Users bolt their tools to this piece, the last link of a 20 kg robot. Distances run along the tool axis from the wrist centre.

Tool side, face at 100: 80 mm outside diameter, 50 mm bore, four M6 threads on a 63 mm circle, and one 6 mm H7 pin hole on the same circle, midway between two threads and true within 0.02 mm.

Inner side: a roller bearing, bore 70 mm, from 44 to 57. A bevel wheel clamps its ring with eight M4 screws on a 60 mm circle; the wheel ends at 47, and the screws reach to 56. A shaft seal runs on 80 mm from 62 to 68. A liner tube, 52.04 mm outside, is pressed in as far as 58. For zero setting, a 4 mm gauge pin enters the rim at 78, a quarter turn from the pin hole.

Peak torque is 90 N m. Quantity: 3,000 a year.

The tool side is given; what remains is to join it to bearing, gear and seal in one stiff piece. It is turned from 42CrMo4, which can be hardened where the seal runs.

The 80 mm rim serves as tool diameter and seal track at once. Behind it, a 70 mm seat carries the bearing ring against a shoulder at 57. The seat starts at 47.25, a quarter millimetre clear of the bevel wheel, so the M4 screws clamp the ring. With about 6.5 kN each and friction of 0.12 at 37 mm radius they hold some 230 N m, against 90.

The bore steps from 50 to 52 mm for the liner. Both sets of threads are 11 mm deep and end blind, well apart. The M4 threads leave only 2 mm to the liner seat.

Hardening can move a finished hole, so the pin hole is drilled early and jig-ground to H7 last, together with the grinding of track and seats.

The part in OpenSCAD (millimetres):

```openscad
// Tool flange.

$fn = 96;
eps = 0.01;

LEAD_IN = 0.5;
NIP = 0.25;
FLANGE_Y = 100;
WRIST_SEAL_D = 80;

// hole circle, pin hole and outside to ISO 9409-1-63-4-M6
FLANGE_START = 47 + NIP;
FLANGE_EDGE = 1;
SPIGOT = [70, 57];      // diameter, up to z
OUTSIDE_D = 80;
LINER_SEAT = [52, 58];  // diameter, up to z
BORE_D = 50;
FLANGE_PIN = [31.5, 0, 0];

// hole circle, number of holes, first angle
BEVEL_RING = [60, 8, 22.5];
STEM_RING = [63, 4, 45];

ZERO_MARK = [4, 6];  // diameter, depth

module ring(d, count, first = 0)
    for (k = [0 : count - 1])
        rotate([0, 0, first + 360 * k / count])
            translate([d / 2, 0, 0])
                children();

// A blind hole up along Z: full diameter d to depth h, then a core of radius r with a conical end.
module blind_hole(d, h, r, deep)
    rotate_extrude()
        polygon([
            [0, -eps], [d / 2, -eps], [d / 2, h],
            [r, h], [r, deep], [0, deep + r * tan(20)]
        ]);

module tap(d, pitch, h)
    blind_hole(d, h, (d - pitch) / 2, h + 2 * pitch);

module ream(d, h)
    blind_hole(d, h, d / 2 - 0.1, h + 1);

// The round piece, with its corners chamfered.
module turned() {
    r1 = SPIGOT[0] / 2;
    r2 = OUTSIDE_D / 2;
    b1 = LINER_SEAT[0] / 2;
    b2 = BORE_D / 2;
    c = FLANGE_EDGE;
    rotate_extrude($fn = 192)
        polygon([
            // outside
            [r1 - c, FLANGE_START], [r1, FLANGE_START + c],
            [r1, SPIGOT[1]],
            [r2 - c, SPIGOT[1]], [r2, SPIGOT[1] + c],
            [r2, FLANGE_Y - c], [r2 - c, FLANGE_Y],
            // bore
            [b2 + LEAD_IN, FLANGE_Y], [b2, FLANGE_Y - LEAD_IN],
            [b2, LINER_SEAT[1] + LEAD_IN], [b2 + LEAD_IN, LINER_SEAT[1]],
            [b1, LINER_SEAT[1]],
            [b1, FLANGE_START + LEAD_IN], [b1 + LEAD_IN, FLANGE_START]
        ]);
}

difference() {
    turned();

    // M4 threads for the bevel gear
    translate([0, 0, FLANGE_START])
        ring(BEVEL_RING[0], BEVEL_RING[1], BEVEL_RING[2])
            tap(4, 0.7, 11);

    // M6 threads for the tool
    translate([0, 0, FLANGE_Y])
        ring(STEM_RING[0], STEM_RING[1], STEM_RING[2])
            mirror([0, 0, 1])
                tap(6, 1, 11);

    // a dowel hole, brought to H7 by grinding after the seal track is hardened
    translate([0, 0, FLANGE_Y] + FLANGE_PIN)
        mirror([0, 0, 1])
            ream(6, 8);

    // a reamed hole that points at the Z axis
    translate([0, -WRIST_SEAL_D / 2 - 1, 78])
        rotate([-90, 0, 0])
            cylinder(d = ZERO_MARK[0], h = ZERO_MARK[1]);
}
```
